- Upper fairing of one arm of a parcel drone. It carries only wind and handling.
- Datum: the drone's vertical axis at the horizontal seam; x runs out along the arm.
- Lower fairing: meets it at the seam, 90 mm wide at x = 240, 69 at 300, 53 at 450, and 100 round at x = 600. Its lip, 1.2 thick, stands 2.5 above the seam, 1.3 inside the skin (1.5 at the round end). Its 2.9 mm tapping screws come up at (250, ±30) and (532, ±24) and reach 9 above the seam.
- Root collar: ends at x = 211, with a half-oval spigot 5 long, 107 wide and 30.6 high.
- Spar: 40 mm tube on the x axis.
- Motor mount: clamped on the spar from x = 541 to 570, 52 wide up to 12 above the seam and narrower up to 23, with screw heads up to 15 at (546, 23) and (556, 23). Its deck, 45 wide, carries the motor's base at 29. The lower fairing's lip is interrupted beside the clamp.
- Motor at x = 600: fixed base 86 across, from 29 above the seam; turning bell 87 across, from 36 up. Blades pass down to 52.
- Outdoors, in sun. 120 a year.

With only wind to carry, the shell can be as thin as handling allows. At 120 a year, powder-printed PA12 needs no mould and gives ribs and bosses in one piece.

- The wall is 1 mm, and 1.2 mm round the motor. The wide root end would flap, so a hem there is 1.8 mm thick for 6.5 mm. It slides over the collar's spigot with 0.3 mm of play.
- Three ribs, 3.2 mm thick, saddle the spar with a bore of 40.4 mm and keep the long flanks in shape.
- Four 8.4 mm bosses have 2.3 mm pilot holes, 11 mm deep, so the screws don't bottom. Ribs and bosses are cut back at the seam for the lower half's lip.
- The motor's mouth is 89 mm across, 1 mm clear of the bell all round. Its rim stops at 34 mm, 2 mm below the bell.
- Each flank has a shallow recess of 18 x 5 mm.
- The shell is 439 mm long. Turned by 45°, it takes about 365 mm each way in the printer.

The model, in build123d:

```python
"""Arm top."""

import functools
import math
from build123d import *

ARM_REACH = 600  # centre to each pair of rotors
ARM_ANGLES = (45, 135, 225, 315)  # the last two are the front arms
FULLNESS = 2.4  # of all sections: 2 would be an ellipse
ROOT = 203  # centre to the collars
LIP_T, LIP_H, LIP_PLAY = 1.2, 2.5, 0.3
RIB_T = 1.6
BOSS_D, BOSS_PILOT, BOSS_POCKET, BOSS_FLOOR = 8.4, 2.3, 6.2, 4  # for the shell screws
COLLAR_L = 8
COLLAR_SPIGOT = 5
ARM_WALL = 1
ARM_ROWS = [(203, 59, 33.5, 27.5), (240, 45, 30, 26.5), (300, 34.5, 28, 26), (370, 29, 27, 26), (450, 26.5, 27, 26), (515, 27, 27, 26), (548, 32, 28, 25.5), (578, 42, 30, 25)]  # from the centre, half width, height, depth
ARM_RIBS = (290, 400, 492)
ARM_HEM_L, ARM_HEM = 6.5, 1.8  # the wide, open end of each shell is thicker where it sits on the collar
ARM_BOSSES = ((250, 30), (532, 24))
ARM_RECESS_AT, ARM_RECESS, ARM_RECESS_LEAN = (229, 7), (18, 5, 1), 10  # in each flank, over the seam and behind the collar
POD_R, POD_WALL = 50, 1.2
POD_TOP, POD_BELLY = ((49.3, 18), (46.2, 34)), ((48.8, 14), (46, 28))  # radius and height, half way and at the rim
POD_MOUTH_R = 44.5
SPAR_D = 40
SPAR_TO = 570
M3_CLEAR = 3.4
MOUNT_TAIL = -59
MOUNT_FACE = SPAR_TO - ARM_REACH
MOUNT_SCREWS = (-44, -54)
MOUNT_SCREW_Y = 23
GLUE_PLAY = 0.4
BASE = (Align.CENTER, Align.CENTER, Align.MIN)
HANG = (Align.CENTER, Align.CENTER, Align.MAX)
SIDES = (1, -1)


def smooth(rows, x):
    """The row at x, on curves through the given rows that never overshoot them."""
    rates = [[(q - p) / (b[0] - a[0]) for p, q in zip(a, b)] for a, b in zip(rows, rows[1:])]
    slopes = [rates[0], *([2 * p * q / (p + q) if p * q > 0 else 0 for p, q in zip(a, b)] for a, b in zip(rates, rates[1:])), rates[-1]]
    k = max(0, min(len(rows) - 2, sum(row[0] <= x for row in rows) - 1))
    h = rows[k + 1][0] - rows[k][0]
    t = (x - rows[k][0]) / h
    return [(1 + 2 * t) * (1 - t) ** 2 * a + t * (1 - t) ** 2 * h * p + t * t * (3 - 2 * t) * b + t * t * (t - 1) * h * q
            for a, b, p, q in zip(rows[k], rows[k + 1], slopes[k], slopes[k + 1])][1:]


def arm_size(x, wall):
    half, high, deep = smooth(ARM_ROWS, x)
    slope = (smooth(ARM_ROWS, x + 1)[0] - smooth(ARM_ROWS, x - 1)[0]) / 2
    return half - wall * math.hypot(1, slope), high - wall, deep - wall


def arch(x, half, high):
    """Half of an arm's section, from seam to seam."""
    turns = [math.radians(a) for a in (0, 8, 22, 40, 60, 78, 90, 102, 120, 140, 158, 172, 180)]
    reach = [(abs(math.cos(t)) ** FULLNESS + abs(math.sin(t)) ** FULLNESS) ** (-1 / FULLNESS) for t in turns]
    points = [Vector(x, half * r * math.cos(t), round(high * r * math.sin(t), 9)) for t, r in zip(turns, reach)]
    return Edge.make_spline(points, [Vector(0, 0, high), Vector(0, 0, -high)], parameters=turns, scale=False)


def arm_section(x, wall, at=None):
    half, high, deep = arm_size(x, wall)
    return Face(Wire([arch(x if at is None else at, half, high), arch(x if at is None else at, half, -deep)]))


def arm_stations(start):
    return [start + (ARM_ROWS[-1][0] - start) * k / 22 for k in range(23)]


@functools.cache
def arm_body(side, wall=0):
    """An arm with its pod above (1) or below (-1) the seam, along x; with a wall, the room in it."""
    sections = []
    for x in arm_stations(ROOT + COLLAR_L - bool(wall)):
        half, high, deep = arm_size(x, wall)
        sections.append(Wire([arch(x, half, high if side > 0 else -deep), Edge.make_line((x, -half, 0), (x, half, 0))]))
    (mid_r, mid_z), (rim_r, rim_z) = POD_TOP if side > 0 else POD_BELLY
    wall = POD_WALL if wall else 0
    with BuildPart() as body:
        with BuildSketch(Plane.XZ):
            with Locations((ARM_REACH, 0)):
                with BuildLine():
                    ThreePointArc((ARM_REACH + POD_R - wall, 0), (ARM_REACH + mid_r - wall, side * mid_z), (ARM_REACH + rim_r - wall, side * (rim_z - wall)))
                    Polyline((ARM_REACH + rim_r - wall, side * (rim_z - wall)), (ARM_REACH, side * (rim_z - wall)), (ARM_REACH, 0), (ARM_REACH + POD_R - wall, 0))
            make_face()
        revolve(axis=Axis((ARM_REACH, 0, 0), (0, 0, 1)))
        add(Solid.make_loft(sections))
    return body.part


def arm_band(outer, inner):
    """A strip along an arm's seam, between two depths under the skin."""
    with BuildSketch() as band:
        for depth, mode in ((outer, Mode.ADD), (inner, Mode.SUBTRACT)):
            edge = [(x, arm_size(x, depth)[0]) for x in arm_stations(ROOT + COLLAR_L)]
            with BuildSketch(mode=mode):
                with BuildLine():
                    left, right = Spline(*edge), Spline(*[(x, -y) for x, y in edge])
                    Line(left @ 0, right @ 0)
                    Line(left @ 1, right @ 1)
                make_face()
                with Locations((ARM_REACH, 0)):
                    Circle(POD_R - depth - (POD_WALL - ARM_WALL))
        with Locations((ROOT + COLLAR_L, 0)):
            Rectangle(2 * COLLAR_SPIGOT + 4, 200, mode=Mode.SUBTRACT)  # clear of the collar
        with Locations((ARM_REACH + (MOUNT_TAIL + MOUNT_FACE) / 2, 0)):
            Rectangle(MOUNT_FACE - MOUNT_TAIL + 4, 200, mode=Mode.SUBTRACT)  # clear of the mount
    return band.sketch


ARM_SCREWS = [(x, s * y) for x, y in ARM_BOSSES for s in SIDES]


def screw_holes(places, side):
    """Pilot holes in a top shell; through holes and pockets for the heads in a belly."""
    with BuildPart() as holes:
        with Locations(*places):
            if side > 0:
                Cylinder(BOSS_PILOT / 2, 11, align=BASE)
            else:
                Cylinder(M3_CLEAR / 2, BOSS_FLOOR, align=HANG)
                with Locations((0, 0, -BOSS_FLOOR)):
                    Cylinder(BOSS_POCKET / 2, 50, align=HANG)
    return holes.part


def arm_recesses(wall):
    """The two shallow recesses of an arm's top; with a wall, what backs them."""
    (x, z), (length, width, depth) = ARM_RECESS_AT, ARM_RECESS
    (half, high, _), slope = arm_size(x, 0), (arm_size(x + 1, 0)[0] - arm_size(x - 1, 0)[0]) / 2
    y = half * (1 - (z / high) ** FULLNESS) ** (1 / FULLNESS)
    with BuildPart() as recesses:
        for s in SIDES:
            with BuildSketch(Plane((x, s * y, z), (1, s * slope, 0), (-slope, s, math.tan(math.radians(ARM_RECESS_LEAN)))).offset(-depth - wall)):
                SlotOverall(length + 2 * wall, width + 2 * wall)
            extrude(amount=5)
    return recesses.part


def arm_room(side):
    """The room in an arm shell, less its hem, its bosses and the ribs that saddle the spar."""
    with BuildPart() as ribs:
        with Locations((ROOT + COLLAR_L, 0)):
            Box(2 * ARM_HEM_L, 130, 100)
        loft([arm_section(ROOT + COLLAR_L + x, ARM_HEM) for x in (-ARM_HEM_L, 0, ARM_HEM_L)], mode=Mode.SUBTRACT)
        with Locations(*ARM_SCREWS):
            Cylinder(BOSS_D / 2, 100)
        with Locations(*[(x, 0) for x in ARM_RIBS]):
            Box(2 * RIB_T, 120, 100)
        with Locations((ARM_REACH / 2, 0)):
            Cylinder((SPAR_D + GLUE_PLAY) / 2, ARM_REACH, rotation=(0, 90, 0), mode=Mode.SUBTRACT)
        if side > 0:
            add(arm_recesses(ARM_WALL))
            extrude(arm_band(0.5, ARM_WALL + LIP_T + 2 * LIP_PLAY), LIP_H + LIP_PLAY, dir=(0, 0, 1), mode=Mode.SUBTRACT)
        else:
            extrude(arm_band(0.5, ARM_WALL + LIP_PLAY + LIP_T), LIP_H, dir=(0, 0, -1))
    return arm_body(side, ARM_WALL) - ribs.part


side = 1

with BuildPart() as shell:
    add(arm_body(side))
    add(arm_room(side), mode=Mode.SUBTRACT)
    if side < 0:
        extrude(arm_band(ARM_WALL + LIP_PLAY, ARM_WALL + LIP_PLAY + LIP_T), LIP_H, dir=(0, 0, 1))
        with Locations(*[(ARM_REACH + x, -MOUNT_SCREW_Y) for x in MOUNT_SCREWS]):
            Cylinder(BOSS_POCKET / 2, 50, align=HANG, mode=Mode.SUBTRACT)  # ways to the motor mount's lower screws
    else:
        add(arm_recesses(0), mode=Mode.SUBTRACT)
    with Locations((ARM_REACH, 0)):
        Cylinder(POD_MOUTH_R, 100, mode=Mode.SUBTRACT)
    add(screw_holes(ARM_SCREWS, side), mode=Mode.SUBTRACT)
with BuildPart() as diagonal:  # it stands as on the first arm, and so fits the printer's chamber
    add(shell.part, rotation=(0, 0, ARM_ANGLES[0]))

result = diagonal.part
```
